Fitters reach two of the floor anchors and the cables inside a column's foot through an opening in its sloping front. Design what closes it. The opening is 236 mm wide and 322 mm high with 45 mm corner radii. Around it, on the same centre, are four M5 threads at 247 × 333 mm, through a wall 7.94 mm thick. The flat face is at least 360 mm wide as far as 430 mm up the slope, and the opening's centre lies 240 mm up.

It has to keep hands and swarf out, and take a knock from a boot or a broom. It is opened at installation and perhaps once a year, by one person kneeling. There are three columns in a machine, so 120 a year.

A flat cover is enough, as it is rarely opened; hinges and a latch would only add parts. I make it 280 × 366 mm, which laps the opening by 22 mm all round and puts the screws 16.5 mm in from the edges.

In 1.9 mm mild steel sheet it weighs 280 × 366 × 1.9 × 7.85 × 10⁻⁶ = 1.5 kg, so one hand can hold it in place while the other starts a screw. The lap rests on the thick wall, but the middle spans the opening with nothing behind it. Taken as a plate that only rests on its edges, it bends by 0.16 × 500 × 236² / (210 000 × 1.9³) = 3.1 mm when a boot pushes there with 500 N, and over a patch 50 mm wide the stress is about 205 N/mm². Mild steel yields at 235 N/mm², so the sheet springs back; a harder kick may leave a dent, but the lap keeps the cover from going in.

The four holes are 5.5 mm for M5 and are cut by the laser together with the outline, so there is no second operation. Corners have a 25 mm radius, because they stick out at shin height. The whole outline, corners included, is broken by 0.2 mm on both faces before painting. There is no gasket: it stops swarf and fingers, not a water jet.

The model, in build123d:

```python
"""Foot door."""

from build123d import *

T2 = 1.9
DOOR = (280, 366)
DOOR_LAP = 22
THREAD = {4: (0.7, 4.5, 7, 3, 8), 5: (0.8, 5.5, 8.5, 4, 10), 6: (1, 6.6, 10, 5, 11), 8: (1.25, 9, 13, 6, 15), 10: (1.5, 11, 16, 8, 18), 12: (1.75, 13.5, 18, 10, 20),
          16: (2, 17.5, 24, 14, 26), 20: (2.5, 22, 30, 17, 33), 24: (3, 26, 36, 19, 40)}
EDGE_BREAK = 0.2
HIGH = (Align.CENTER, Align.CENTER, Align.MAX)
Z = Vector(0, 0, 1)


def grid(dx, dy, z=0):
    return [Pos(i * dx / 2, j * dy / 2, z) for i in (-1, 1) for j in (-1, 1)]


DOOR_HOLES = grid(DOOR[0] - 1.5 * DOOR_LAP, DOOR[1] - 1.5 * DOOR_LAP, T2)


def drill(patterns):
    """Cuts the holes in the part that is being built."""
    for holes in patterns:
        with Locations(*holes.mouths):
            Cylinder(holes.d / 2, holes.thread or holes.depth, align=HIGH, mode=Mode.SUBTRACT)
            if holes.thread:
                Cylinder((holes.d - holes.pitch) / 2, holes.depth, align=HIGH, mode=Mode.SUBTRACT)
            if holes.bore:
                Cylinder(holes.bore[0] / 2, holes.bore[1], align=HIGH, mode=Mode.SUBTRACT)
            if holes.sink:
                Cone(holes.d / 2, holes.sink / 2, (holes.sink - holes.d) / 2, align=HIGH, mode=Mode.SUBTRACT)


def pierce(mouths, d):
    """Cuts round holes in the sketch that is being drawn."""
    for mouth in mouths:
        with Locations((mouth.position.X, mouth.position.Y)):
            Circle(d / 2, mode=Mode.SUBTRACT)


def cover_blank(size, radius, mouths, d):
    with BuildSketch() as blank:
        RectangleRounded(*size, radius)
        pierce(mouths, d)
    return blank.sketch


def foot_door_blank():
    return cover_blank(DOOR, 25, DOOR_HOLES, THREAD[5][1])


blank = foot_door_blank()
thickness = T2
holes = ()

with BuildPart() as part:
    extrude(blank, amount=thickness, dir=Z)
    chamfer([edge for edge in part.faces().filter_by(Axis.Z).edges() if not edge.is_closed], EDGE_BREAK)
    drill(holes)

result = part.part
```
